Oil returning to a hydraulic tank must enter well below the surface, or it foams. An elbow piece, a steel tube of 32 × 2 mm, runs level from a boss in the rear wall and is cut off at 45°. Your part carries on from there, downward.

Take the corner where the two centrelines meet as zero. The full oil level is 29 mm above it, and falls by about 30 mm when all rams are out. The tank's floor is 287 mm below. The rear wall's inner face is 27 mm behind, and the end wall is 25 mm to the side. The tank opens up toward the front.

Up to 32 L/min flows through it, at no pressure to speak of: the pump's 27, and 5 more while the tip ram draws in, since it then pushes out more oil than it takes. The joint lies inside the tank, so a trace of leakage there does no harm, but loose scale or swarf would. One a machine, 600 a year.

The same 32 × 2 mm tube as the elbow piece, in weldable S235, lets the two meet in a plain mitre. Its 28 mm bore slows 32 L/min to 0.9 m/s.

It is 228 mm long on its centreline. The mouth thus stays more than 200 mm under the oil even with all rams out, and its lowest point is still over 40 mm above the floor, clear of what settles there.

The lower end is cut at 45° too. That makes the opening 1.4 times as large, so the oil leaves at about 0.6 m/s. The cut faces forward and down, away from the rear wall, which is only 11 mm from the tube.

Both cuts are parallel. On the saw, one cut ends a piece and starts the next, so only the saw's kerf is lost between them. The ends are deburred before welding, which keeps swarf out of the oil.

CAD program (CadQuery, mm):

```python
"""Drop pipe, drawn upside down: the origin is the corner where the centrelines meet, z points down and x forward."""

import math
import cadquery as cq

RETURN_PORT = (-151, 738)
DROP_D = 32
DROP_END = 510

DROP_L = RETURN_PORT[1] - DROP_END
d = DROP_D
wall = 2
length = DROP_L
start = -45
end = -45

start_rise = d * math.tan(math.radians(start))
end_rise = d * math.tan(math.radians(end))

tube = (
    cq.Workplane("XY", origin=(0, 0, -d))
    .circle(d / 2)
    .circle(d / 2 - wall)
    .extrude(length + 2 * d)
)

# side view between the two mitred ends
mitres = (
    cq.Workplane("XZ")
    .polyline([(-d, -start_rise), (d, start_rise), (d, length + end_rise), (-d, length - end_rise)])
    .close()
    .extrude(d, both=True)
)

result = tube.intersect(mitres)
```
